Finger and thumb turn a small ball valve by this lever, which needs about 0.16 N m, should take no more than 20 N, and points towards the hose when the valve is open; a quarter turn clockwise shuts it. Heights are from the ball's centre: a 6.45 mm stem with flats 4.95 mm apart, parallel to the lever, reaches up from 13.1 to 19 mm, an M3 screw with a 5.6 mm head holds the lever down at 22 mm, and a 12 mm washer lies just beneath it. The body's top face, at 12.5 mm, has a curved slot 3 mm wide and 2.5 mm deep on a 7.5 mm radius, 114° long between its end centres and centred opposite the hose, whose ends must stop the lever after 90° even under a 100 N push; 600 are made a year.

Socket, grip and stop in one piece suit a moulding, and glass-filled nylon is strong enough for the stop. The blade reaches 22.5 mm from the stem, so 0.16 N m takes 7 N at its tip.

The stop is a lug under the hub, 2.6 mm wide, with 0.2 mm of play at its sides and 0.1 mm at each end. It reaches 2.3 mm into the slot. A 100 N push becomes 100 × 22.5/7.5 = 300 N there, or 50 MPa on the lug's end.

The mould parts at the top of the 18.5 mm hub, the widest level, and the outer sides have 1° of draft. The blade is 8.4 mm thick; two pockets cored from below leave side walls of about 2.2 mm, which limits sink marks. Above the pockets up to 4.3 mm of nylon is left, most of it at the tail, so the top may still sink slightly there, which harms only its looks. A well from above takes the screw's head, over a 3 mm web that the screw clamps. A cone thickens the blade round the stem's socket.

The model, in build123d:

```python
"""Lever."""

from math import degrees
from build123d import *

BREAK = 0.5  # on edges that a hand meets
VALVE_AF = 25
FLAT_Z = VALVE_AF / 2
STEM_BORE = 6.5
LEVER_AF = 5
STEM_TOP = 19
WASHER_T = 0.5
END_FLOAT = 0.1
SCREW_Z = 22
SCREW_CLEAR = 3.4
STOP_R = 7.5
STOP_W = 3
TURN = 90  # a quarter turn clockwise shuts
LUG_ARC, LUG_H = 24, 2.9  # 50 MPa with 100 N on the lever
STOP_ARC = TURN + LUG_ARC
STOP_OPEN = 180 + STOP_ARC / 2
HUB_D, HUB_H, HUB_Z = 18.5, 3.5, FLAT_Z + WASHER_T + END_FLOAT
BLADE_T, BLADE_Z, BLADE_ROUND = 8.4, HUB_Z + HUB_H, 1.5
REACH, TAIL, TIP_Z, TAIL_Z = 22.5, 8.5, 31, 28
CONE_D, CONE_H, WELL_D = 12, 9, 6
POCKETS, POCKET_W = [(5, 20.3, 27), (-6.8, -4.8, 24)], 4  # from, to and top of each core
DRAFT, LUG_PLAY = 1, 0.2
UP = (Align.CENTER, Align.CENTER, Align.MIN)


def lever_hollows():
    """Cored from below: the socket for the stem's flats, and two pockets in the blade."""
    with BuildPart() as hollows:
        with BuildSketch(Plane.XY.offset(HUB_Z)):
            Circle(STEM_BORE / 2)
            Rectangle(HUB_D, LEVER_AF, mode=Mode.INTERSECT)
        extrude(amount=STEM_TOP - HUB_Z)
        for start, end, top in POCKETS:
            with BuildSketch(Plane.XY.offset(HUB_Z)):
                with Locations(((start + end) / 2, 0)):
                    RectangleRounded(end - start, POCKET_W, BLADE_ROUND / 2)
            extrude(amount=top - HUB_Z, taper=DRAFT)
    return hollows.part


parting = Plane.XY.offset(BLADE_Z)
past = degrees(LUG_PLAY / 2 / STOP_R)  # the lug has half as much play at its ends as at its sides
with BuildPart() as lever:
    with BuildSketch(parting):
        with Locations(((REACH - TAIL) / 2, 0)):
            RectangleRounded(REACH + TAIL, BLADE_T, BLADE_ROUND)
    extrude(amount=TIP_Z - BLADE_Z, taper=DRAFT)
    split(bisect_by=Plane((REACH, 0, TIP_Z), z_dir=(TAIL_Z - TIP_Z, 0, REACH + TAIL)), keep=Keep.BOTTOM)
    fillet(lever.faces().sort_by(Axis.Z)[-1].edges(), BREAK)
    with Locations(parting):
        Cone(CONE_D / 2, BLADE_T / 2 - BREAK, CONE_H, align=UP)
    with BuildSketch(parting):
        Circle(HUB_D / 2)
    extrude(amount=-HUB_H, taper=DRAFT)
    with BuildSketch(Plane.XY.offset(HUB_Z)):  # stop lug
        with BuildLine(mode=Mode.PRIVATE):
            lug = CenterArc((0, 0), STOP_R, STOP_OPEN - LUG_ARC - past, LUG_ARC + 2 * past)
        SlotArc(lug, STOP_W - 2 * LUG_PLAY)
    extrude(amount=LUG_H, dir=(0, 0, -1))
    add(lever_hollows(), mode=Mode.SUBTRACT)
    with BuildSketch(Plane.XY.offset(SCREW_Z)):  # well for the screw's head
        Circle(WELL_D / 2)
    extrude(amount=TIP_Z - SCREW_Z, taper=-DRAFT / 2, mode=Mode.SUBTRACT)
    Cylinder(SCREW_CLEAR / 2, TIP_Z, align=UP, mode=Mode.SUBTRACT)

result = lever.part
```
